- Carries a lamp drum, a 120 mm aluminium tube with a 2 mm wall, and should lead about 11 of its 23 W into a water-cooled plate.
- Datum: a collar's underside, on the upright axis; 0° right, 90° rear.
- Collar: M3 inserts at radius 79.5, every 90° from 0°; 4 mm pegs at radius 79, 20° and 160°. Open inside radius 74 for the drum; hollowed from radius 114, sloping up to 9 mm deep at 121 and level from there to 142.5.
- Cooled plate: top at z = −1.4, solid from radius 129. Heat pads, 36 × 10 mm, work at 1.5 mm thick, at radius 135, every 90° from 45°. Bolt heads leave 45 mm of width there.
- Screw heads with 9 mm washers hang 3 mm under the collar at radius 96, every 30° from 15°.
- A 14 mm wide strip of leads comes in from the rear, 14 mm left of centre.
- Damp air; 50 a year.

The part is a heat path first and a bracket second, so it is one piece of 3 mm aluminium 5052, laser-cut and bent. The drum is welded on.

Four arms, 44 mm wide, just fit between the bolt heads. Each conducts over about 75 mm: 0.075 / (138 × 0.044 × 0.003) = 4.1 K/W, or 1.0 for four. Four pads at 5 W/m K add 0.2. Eleven watts therefore cost about 14 K as far as the plate.

The base lies under the collar with its underside at z = −3, below the plate's top. Two bends lift each foot by 3.1 mm at 12°, which leaves the pad its 1.5 mm.

Holes of 11 mm pass the screw heads in the arms' way. A slot at the rear lets the leads in under the drum. The coating is white, to shed heat and reflect light, but the pads' seats stay bare.

The model, in OpenSCAD:

```openscad
/* Mount base. Carries the drum. Its four cranked arms press heat pads onto the ring plate, which lies in the water.

The collar's underside, the brief's z = 0, lies at z = 255.4 here. The arms lie along x and y: x points along the brief's 45 degrees. */

$fn = 96;
eps = 0.01;

GASKET_GAP = 1.6;
CLEAR_M3 = 3.4;  // clearance hole
RING_Z = 246;
SKIN = 2;
PLATE_T = 6;
PLATE_Z = RING_Z + SKIN;
PLATE_TOP = PLATE_Z + PLATE_T;
GLOBE_Z = 358;
GLOBE_NECK = -96;
GLOBE_SCREW_R = 96;
COLLAR_SEAT = GLOBE_Z + GLOBE_NECK - GASKET_GAP;
COLLAR_FLOOR = COLLAR_SEAT - 5;
MOUNT_R = 60;
MOUNT_WALL = 2;
MOUNT_T = 3;
MOUNT_SCREW_R = 79.5;
MOUNT_Z = COLLAR_FLOOR - MOUNT_T;
BASE_R = 85;
BASE_PEG_R = 79;
BASE_PEG_D = 4;
BASE_PEG_ANGLES = [20, 160];
// the base's arms; they rise at so many degrees
ARM_W = 44;
ARM_ROOT = [76, 36];
ARM_NECK = 108;
ARM_KNEE = 115;
ARM_END = 140;
ARM_RISE = 12;
ARM_CORNER_R = 4;
HEAT_PAD_GAP = 1.5;
PANEL_WAY_X = -14;
PANEL_WAY_W = 14;
PIPE_ANGLE = 45;

ARM_FOOT_Z = PLATE_TOP + HEAT_PAD_GAP;
ARM_LIFT = ARM_FOOT_Z - MOUNT_Z;
ARM_ANKLE = ARM_KNEE + ARM_LIFT / tan(ARM_RISE);

function arc(centre, r, from, to, steps = 8) =
    [for (i = [0:steps]) let (a = from + (to - from) * i / steps) centre + r * [cos(a), sin(a)]];

module round_about(r, count, start = 0) {
    for (k = [0:count - 1])
        rotate(start + 360 * k / count) translate([r, 0]) children();
}

// The light mount's base from above, as far as the arms' necks; x runs along one of them.
module base_outline() {
    root = ARM_ROOT[0];
    spread = ARM_ROOT[1];
    half = ARM_W / 2;
    difference() {
        union() {
            circle(BASE_R, $fn = 360);
            for (a = [0:90:270])
                rotate(a)
                    polygon([[0, -spread], [root, -spread], [ARM_NECK, -half],
                             [ARM_NECK, half], [root, spread], [0, spread]]);
        }
        circle(MOUNT_R - MOUNT_WALL, $fn = 360);
        // the panel's leads lie in this gap, under the drum
        rotate(-PIPE_ANGLE) translate([PANEL_WAY_X, BASE_R - 10])
            square([PANEL_WAY_W, 50], center = true);
        round_about(MOUNT_SCREW_R, 4, -PIPE_ANGLE) circle(d = CLEAR_M3);
        for (a = BASE_PEG_ANGLES)
            rotate(a - PIPE_ANGLE) translate([BASE_PEG_R, 0]) circle(d = BASE_PEG_D + 0.5);
        round_about(GLOBE_SCREW_R, 4) circle(d = 11);
    }
}

// An arm's side view; z = 0 is the base's underside. Each bend's two arcs share a centre.
module arm_profile() {
    inner = MOUNT_T;
    outer = 2 * MOUNT_T;
    knee = [ARM_KNEE - outer * tan(ARM_RISE / 2), outer];
    ankle = [ARM_ANKLE + inner * tan(ARM_RISE / 2), ARM_LIFT - inner];
    polygon(concat(
        [[ARM_NECK - eps, 0]],
        arc(knee, outer, -90, -90 + ARM_RISE),
        arc(ankle, inner, 90 + ARM_RISE, 90),
        [[ARM_END + 1, ARM_LIFT], [ARM_END + 1, ARM_LIFT + MOUNT_T]],
        arc(ankle, outer, 90, 90 + ARM_RISE),
        arc(knee, inner, -90 + ARM_RISE, -90),
        [[ARM_NECK - eps, MOUNT_T]]
    ));
}

module arm() {
    intersection() {
        rotate([90, 0, 0]) linear_extrude(ARM_W + 2, center = true) arm_profile();
        translate([0, 0, -1]) linear_extrude(ARM_LIFT + MOUNT_T + 2)
            hull() {
                translate([ARM_NECK - 1, -ARM_W / 2]) square([1, ARM_W]);
                for (side = [-1, 1])
                    translate([ARM_END - ARM_CORNER_R, side * (ARM_W / 2 - ARM_CORNER_R)])
                        circle(ARM_CORNER_R);
            }
    }
}

translate([0, 0, MOUNT_Z]) {
    linear_extrude(MOUNT_T) base_outline();
    for (a = [0:90:270])
        rotate(a) arm();
}
```
